Two sensor leads, each 2.6 mm thick, run along a groove on a linear axis's barrel, from a switch to the drive block. They need a cover that goes on and off without tools.

Height is measured from the barrel's axis, length from the drive block's inner face.
- Groove: floor at height 25, between two ribs 10.6 mm apart. The ribs end at 28.5 and are undercut by 45 degree flanks, starting at 27.6 and widening the groove by 1.3 mm a side.
- The switch begins at 142 mm. Its clamp fills the groove from 136.5 mm on, up to height 28.5.
- Both leads come back past the left side of the switch, seen from the drive block, and enter the groove within the last 28 mm before it.
- Keep below height 36.

It should be easy to see. Light dust, no load but a hand. 600 a year.

A long, constant snap-in shape suits an extrusion. PVC is springy enough to clip and can be coloured through, so the cover is red without paint.

The section is an upside-down channel, 10 mm wide with 1 mm walls and its top at height 33. Inside, 8 x 7 mm takes both leads side by side. Each leg has a 0.8 mm barb, so the legs measure 11.6 mm across and squeeze together to pass the 10.6 mm mouth. The barbs' upper sides slope at 45 degrees and draw up against the ribs' flanks.

The piece is cut to 141.5 mm, which leaves 0.25 mm at each end. Two notches at the switch end fit it to its neighbours. One leg is removed for 28 mm, up to height 32, so the leads can enter under the roof. The other is cut back 6 mm, up to 28.9, and clears the switch's clamp by 0.4 mm above.

CAD program (FreeCAD, mm):

```python
"""Front cable cover. X runs from its end at the drive block, 0.25 mm off the block's inner face; Y points left, seen from the block, and Z is the height over the barrel's axis."""

import FreeCAD as App
import Part
from FreeCAD import Vector

BLOCK_T = 25.5
FACE = 25
RIB_TOP = 28.5
RIB_LAND = 0.9
RIB_IN = 5.3
RIB_WAIST = RIB_TOP - RIB_LAND
SWITCH_X = (167.5, 380)
DOG_U = -5.5
DOG_TOP = RIB_TOP
COVER_W, COVER_TOP, COVER_WALL, COVER_BARB = 10, 33, 1, 0.8
FRONT_COVER_L = SWITCH_X[0] - BLOCK_T - 0.5
WINDOW_L, WINDOW_TOP = 28, 32  # where the leads pass the cover's leg on +Y
DOG_NOTCH_L, DOG_NOTCH_TOP = 0.5 - DOG_U, DOG_TOP + 0.4  # where its leg on -Y clears the switch's clamp


def both_sides(half):
    """A closed outline from its half on the positive side of the first coordinate."""
    return half + [(-a, b) for a, b in reversed(half)]


def dovetail_flank(y):
    """The height of the undercut flank at y from the groove's middle."""
    return RIB_WAIST + RIB_IN - y


def cover_section():
    out, inner = COVER_W / 2, COVER_W / 2 - COVER_WALL
    crest = out + COVER_BARB
    outline = both_sides([(inner, COVER_TOP - COVER_WALL), (inner, FACE), (out, FACE), (crest, dovetail_flank(crest)),
                          (out, dovetail_flank(out)), (out, COVER_TOP)])
    points = [Vector(0, y, z) for y, z in outline]
    return Part.Face(Part.makePolygon(points + points[:1]))


length = FRONT_COVER_L
window_x = FRONT_COVER_L - WINDOW_L

cover = cover_section().extrude(Vector(length, 0, 0))
# the long edges at the top, outside and inside
top_edges = [e for e in cover.Edges
             if e.Length > length / 2 and e.CenterOfMass.z > COVER_TOP - COVER_WALL - 0.1]
cover = cover.makeFillet(COVER_WALL / 2, top_edges)

window = Part.makeBox(WINDOW_L, COVER_W, COVER_W, Vector(window_x, 0, WINDOW_TOP - COVER_W))
dog_notch = Part.makeBox(DOG_NOTCH_L, COVER_W, COVER_W,
                         Vector(length - DOG_NOTCH_L, -COVER_W, DOG_NOTCH_TOP - COVER_W))
cover = cover.cut(window).cut(dog_notch).removeSplitter()

result = cover
Part.show(result)
```
